- Purpose: the upright of an arm by which a travelling carriage tows its cable chain.
- Datum: the upright's axis, on top of a 12 mm steel plate bolted to the carriage.
- It carries a 10 mm steel shelf whose underside must lie 210.3 mm above the datum.
- The chain's pull acts at the shelf, along the travel, but 195 mm to one side of the axis. In a buffer stop it reaches 3 kN.
- Room across the travel: the robot's foot stands 50 mm away on one side; screw heads pass 44 mm away on the other.
- Both neighbours are of weldable steel. The plate has a 12 mm hole on the upright's axis, which vents a hollow upright during welding.
- Dry hall with dust.
- 200 a year.

The pull bends the upright and, because the chain runs to one side, also twists it. A closed section suits both. Rectangular tube 120 × 60 × 5 in S355 needs only two saw cuts, and is then welded and painted with the plate and the shelf.

The long side lies along the travel. Bending is 3 kN × 210 mm = 630 N m on 51,600 mm³, or 12 MPa. The twist is 3 kN × 195 mm = 585 N m, and a tube of this size takes it at 9 MPa of shear. Strength is plentiful; the section also keeps the shelf from swaying.

The short side fits the gap: half of 60 leaves 20 mm to the robot's foot and 14 to the passing screw heads.

The length is 210.3 mm, cut square, because it sets the chain's height directly.

CAD program (CadQuery, mm):

```python
"""Tow riser."""

import cadquery as cq

BASE_HEIGHT = 550
FLOOR_T = 25
TROUGH_T = 2
CHAIN_R = 275
CHAIN_OUTSIDE = (260, 84)
CHAIN_Z = FLOOR_T + TROUGH_T + CHAIN_OUTSIDE[1] / 2 + CHAIN_R + 0.3
SHELF_T = 10
CHAIN_FOOT_Z = CHAIN_R - CHAIN_OUTSIDE[1] / 2 + SHELF_T
SHELF_Z = CHAIN_Z + CHAIN_FOOT_Z - SHELF_T
DECK_TOP = -195
TOW_T = 12
RISER_Z = DECK_TOP + TOW_T
RISER_SECTION = (120, 60)
RISER_WALL = 5
RISER_HEIGHT = SHELF_Z - BASE_HEIGHT - RISER_Z

riser = (
    cq.Workplane("XY")
    .rect(*RISER_SECTION)
    .rect(*(side - 2 * RISER_WALL for side in RISER_SECTION))
    .extrude(RISER_HEIGHT)
)

result = riser
```
